An induction motor's rotor needs a closed set of conductors in its iron core, in which the stator's field drives the current.

- Core: 65.4 mm across and 75 long, with 18 slots. Each slot is 3.5 mm wide with round ends, from radius 22.4 to 31.9, and twists by 15 degrees from end to end.
- All conductors are joined at both ends of the core.
- Four poles, 3.9 Nm at 1,360 r/min.
- Room beyond each end of the core: radius 14 to 34 mm, 20 mm long. The shaft is inside it and the stator winding outside.
- The rotor is balanced after assembly, and this part must offer metal for that.
- 5,000 a year.

Twisted bars are hard to push into twisted slots, so the cage is die cast straight into the core. Bars and rings become one piece with no joints. The metal is 99.7% aluminium, cast hot enough to fill every narrow slot completely. A380 fills them more easily, but it conducts only about 13 MS/m, against 35 for pure aluminium, and that costs too much slip. With a field of 0.8 T peak in the air gap, 3.9 Nm takes about 156 A in each bar. In A380, bars and rings would then lose about 100 W even when cold, which is 16% of the 613 W that cross the gap. The motor would run at about 1,250 r/min and miss its 1,360. In pure aluminium the loss is about 37 W cold and 49 W hot, a slip of 6 to 8%. The motor then runs at 1,380 r/min or a little faster, even when hot.

With 18 bars and four poles, a ring carries 1 / (2 sin 20°) = 1.46 times the current of a bar. A bar has 30.6 mm², so a ring needs 45 mm² for the same current density. Each ring spans radius 20 to 32.2 and is 6.5 mm high, about 76 mm². The surplus lowers the resistance and leaves metal to drill away for balance.

The rings cover the slot ends fully and stay 0.5 mm inside the core's outside. Their sides lean by 0.5 mm and their outer edges have R1, so they leave the die cleanly.

The part in CadQuery (millimetres):

```python
"""Cage, die cast into the rotor core in 99.7% aluminium."""

import cadquery as cq

CORE_L = 75
SLOTS = 24
BARS = 18
END_RING = (20, 32.2, 6.5)
BAR = (22.4, 31.9, 3.5)
SKEW = 360 / SLOTS


def rotor_bars():
    """Skewed by one slot of the stator."""
    return (
        cq.Workplane("XY")
        .polarArray((BAR[0] + BAR[1]) / 2, 0, 360, BARS)
        .slot2D(BAR[1] - BAR[0], BAR[2])
        .twistExtrude(CORE_L, SKEW)
    )


r0, r1, high = END_RING
profile = (
    cq.Sketch()
    .polygon(
        [
            (r0, CORE_L),
            (r1, CORE_L),
            (r1 - 0.5, CORE_L + high),
            (r0 + 0.5, CORE_L + high),
            (r0, CORE_L),
        ]
    )
    .vertices(">Y")
    .fillet(1)
)
ring = cq.Workplane("XZ").placeSketch(profile).revolve(360, (0, 0, 0), (0, 1, 0))

result = rotor_bars().union(ring.mirror("XY", (0, 0, CORE_L / 2))).union(ring)
```
